We need the cross-bar on top of the front stand that holds up the outer ends of two belt conveyors. Measure from the bar's left end.

- Below: two legs, 45 mm wide and 90 mm deep, centred at 117.5 and 602.5 mm. An 88 × 88 mm angle bracket stands against each leg's outer face. It takes two M8 screws upward, 69.5 mm from that face and 45 mm apart across the bar.
- Above: conveyor brackets with M8 screws at 80, 305, 440 and 665 mm, two at each place, 45 mm apart across the bar. They must shift a few millimetres along it when the belts are lined up, and have slots in their feet for that, 20 mm long and 9 mm wide.
- The top lies 45 mm above the legs.

Each conveyor rests on it with about 120 N. Indoor use, hands nearby. 25 a year.

Every screw sits on one of two lines 45 mm apart. A 45 × 90 mm T-slot profile laid flat gives exactly that: two slots above, two below, and the 45 mm height. A solid bar would need twelve threads machined into it. So the part is 6063-T6 extrusion, sawn to length and anodised, with no further machining.

The length follows from the angle brackets. The legs' outer faces are 530 mm apart, each bracket reaches 88 mm beyond, and 7 mm is left at each end: 530 + 2 × 95 = 720 mm. The outermost screws then lie 25.5 mm from the ends, so a T-nut is fully held by the slot's lips.

The ends stay square and untapped. The profile's 5 mm core holes take the pegs of plastic caps, which cover the sawn edges.

CAD program (build123d, mm):

```python
"""Stand bar. It runs along Z from its left end at z = 0; Y is up."""

from functools import cache
from build123d import *

CLEARANCE = {3: 3.4, 4: 4.5, 5: 5.5, 6: 6.6, 8: 9, 10: 11, 12: 13.5}
UP = (0, 0, 1)
DOWN = (0, 0, -1)
RIGHT = (1, 0, 0)
FRONT = (0, -1, 0)
SIDES = (-1, 1)
GRID = 45
HALF = GRID / 2
SLOT = [(5.1, 0), (5.1, 4), (10.5, 4), (10.5, 9), (6, 13.5)]  # half a 45-series T-slot: half width, depth
CORE_HOLE, CORNER_VOID, PROFILE_WALL, PROFILE_ROUND = 5, 7.5, 2.2, 3
STAND_BAR = (32.5, 752.5)


def facing(origin, way, x_dir=None):
    """A place at origin whose Z points along way."""
    return Plane(origin, x_dir=x_dir, z_dir=way).location


def outline(points):
    """A face on XY through points; a third number breaks that corner with a chamfer."""
    path = []
    for before, here, after in zip([points[-1], *points], points, [*points[1:], points[0]]):
        corner = Vector(here[:2])
        path += [corner + (Vector(p[:2]) - corner).normalized() * here[2] for p in (before, after)] if len(here) > 2 else [corner]
    area = sum(a.cross(b).Z for a, b in zip(path, [*path[1:], path[0]]))
    return Face(Wire.make_polygon(path if area > 0 else path[::-1]))


def half_section(points):
    """The section of a round piece about Z, from (radius, z) points."""
    return Plane.XZ * outline(points)


def bore(points):
    """Cuts a round hollow at the current places."""
    add(Solid.revolve(half_section([(0, points[0][1]), *points, (0, points[-1][1])]), 360, Axis.Z), mode=Mode.SUBTRACT)


def drill(diameter, depth):
    bore([(diameter / 2, 0), (diameter / 2, -depth)])


@cache
def profile_section(cells):
    """A 45 x 45 or 90 x 45 T-slot section, its long side along X."""
    slot = outline([(x, HALF - depth) for x, depth in SLOT] + [(-x, HALF - depth) for x, depth in SLOT[::-1]])
    inset = CORNER_VOID + 2 * PROFILE_WALL
    with BuildSketch() as section:
        RectangleRounded(cells * GRID, GRID, PROFILE_ROUND)
        with GridLocations(GRID, 0, cells, 1):
            add([slot, Rot(0, 0, 180) * slot], mode=Mode.SUBTRACT)
            Circle(CORE_HOLE / 2, mode=Mode.SUBTRACT)
        add([Pos(side * (cells - 1) * HALF, 0) * Rot(0, 0, -90 * side) * slot for side in SIDES], mode=Mode.SUBTRACT)
        with GridLocations(cells * GRID - inset, GRID - inset, 2, 2):
            Rectangle(CORNER_VOID, CORNER_VOID, mode=Mode.SUBTRACT)
        if cells == 2:
            half_void = [(9.5, -20), (9.5, -12), (15.5, -6), (15.5, 6), (9.5, 12), (9.5, 20)]
            add(outline(half_void + [(-x, -y) for x, y in half_void]), mode=Mode.SUBTRACT)
    return section.sketch


cells = 2
length = STAND_BAR[1] - STAND_BAR[0]
tapped = ()
cross_holes = ()

with BuildPart() as bar:
    extrude(profile_section(cells), length)
    for end in tapped:
        with Locations(facing((0, 0, end * length), UP if end else DOWN, RIGHT)), GridLocations(GRID, 0, cells, 1):
            drill(6, 22)
    if cross_holes:
        with Locations([facing((0, -HALF, z), FRONT) for z in cross_holes]):
            drill(CLEARANCE[6], GRID)

result = bar.part
```
